In a spraying drone's hose pump, three of these press a silicone hose flat against a round track and push the liquid along.
- Hose: 9.6 mm outside, 6.4 mm bore, greased.
- Track radius 23 mm. Each turns on a fixed steel pin, 4 mm across, 13.2 mm from the pump's axis.
- The hub between the pins is 10 mm across; the cheeks at either end are 15.4 mm apart.
- The pump turns at 650 rpm, for hours a day in season.
- The shut hose should be squeezed by 15 to 20% of its two walls, so that it seals without wearing fast.
- Pesticide may reach it if a hose splits.
- Four pumps a drone, three in each: 48,000 a year.

The squeeze sets the diameter. Two hose walls are 3.2 mm thick. A 14.4 mm roller, pushed back by its 0.1 mm of play on the pin, leaves about 2.7 mm to the track. That squeezes the walls by about a sixth, and 0.9 mm remains to the hub.

A flattened hose is about 14.2 mm wide, so the roller is 15 mm long and covers it all. It keeps 0.2 mm to each cheek.

Rolling on the hose, it turns at roughly 1,800 rpm on its pin. The bore then slides at 0.4 m/s, where dry acetal on steel bears about 0.25 MPa, or 15 N on 4 by 15 mm of pin. Squeezing the hose takes roughly 30 N: some 0.3 MPa over 14 by 7 mm. So a plain 4.2 mm bore is enough only with grease: the pins get the same grease as the hose, at assembly and with every new hose. A needle bearing would rust after the first split hose. At 48,000 a year moulding would tempt, but the ring's wall is 5.1 mm thick. Moulded acetal sinks and forms voids at that thickness, and an out-of-round roller squeezes unevenly. So it is turned from acetal rod on an automatic lathe.

The model, in CadQuery:

```python
"""Roller."""

import cadquery as cq

ROLLER_D = 14.4
ROLLER_H = 15
ROLLER_PIN = (4, 20)


result = (
    cq.Workplane("XY")
    .circle(ROLLER_D / 2)
    .circle((ROLLER_PIN[0] + 0.2) / 2)
    .extrude(ROLLER_H)
)
```
